An inductive sensor looks across a conveyor lane to find metal workpieces. Design what holds it on the front flange.

Datum is an M4 clearance hole in the flange, on its top face; x runs along the lane and y toward it. The flange is 1.5 mm thick. The lane's wall has its inner face at y 9, and the sensor's face should sit there, adjustable along y by hand. Workpieces pass from 9.5 mm below the datum to 15.5 mm above it, and the sensor must look at their side above the flange.

The sensor is a smooth steel barrel, 4 mm across and 24 mm long, with a thicker plug end behind it. It points along y and weighs a few grams, but pupils will pull on its lead. The M4 screw's head is 7 mm across. We build 600 stations a year, with one sensor each.

A smooth barrel has no thread to set it by, so it should slide in a bore and be locked there. A block does that with three holes. I saw it from 10 mm square 6061 bar, 19 mm long, and drill it in a jig, so no outer face needs machining.

The 4.3 mm screw hole is 4.5 mm from one end. The sensor's bore, reamed to 4.05 mm, crosses the block 10 mm along from the screw. That leaves 4.5 mm between the screw's head and the barrel, and 2.5 mm of wall outside the bore.

The bore sits at half height, 5 mm above the flange, well within the workpiece's side. The block grips the barrel over 10 mm, from 4 to 14 mm behind its face, clear of the thick end. An M2.5 set screw from above locks it through about 3 mm of metal, so a teacher can reset the gap with one key.

CAD program (CadQuery, mm):

```python
"""Sensor clamp. Its origin is under the screw; a set screw holds the sensor where it is slid to."""

import cadquery as cq

CLEAR = {3: 3.4, 4: 4.3}  # clearance holes by thread
CLAMP_L, CLAMP_S, CLAMP_SCREW_IN, CLAMP_BORE = 19, 10, 4.5, 4.05
SENSOR_OFFSET = 10

result = (
    cq.Workplane("XY")
    .box(CLAMP_L, CLAMP_S, CLAMP_S, centered=(False, True, False))
    .translate((-CLAMP_SCREW_IN, 0, 0))
    .cut(cq.Workplane("XY").circle(CLEAR[4] / 2).extrude(CLAMP_S))
    .cut(
        cq.Workplane("XZ")
        .center(SENSOR_OFFSET, CLAMP_S / 2)
        .circle(CLAMP_BORE / 2)
        .extrude(CLAMP_S, both=True)
    )
    .cut(
        cq.Workplane("XY", origin=(SENSOR_OFFSET, 0, CLAMP_S))
        .circle(2.5 / 2)
        .extrude(-CLAMP_S / 2)  # M2.5
    )
)
```
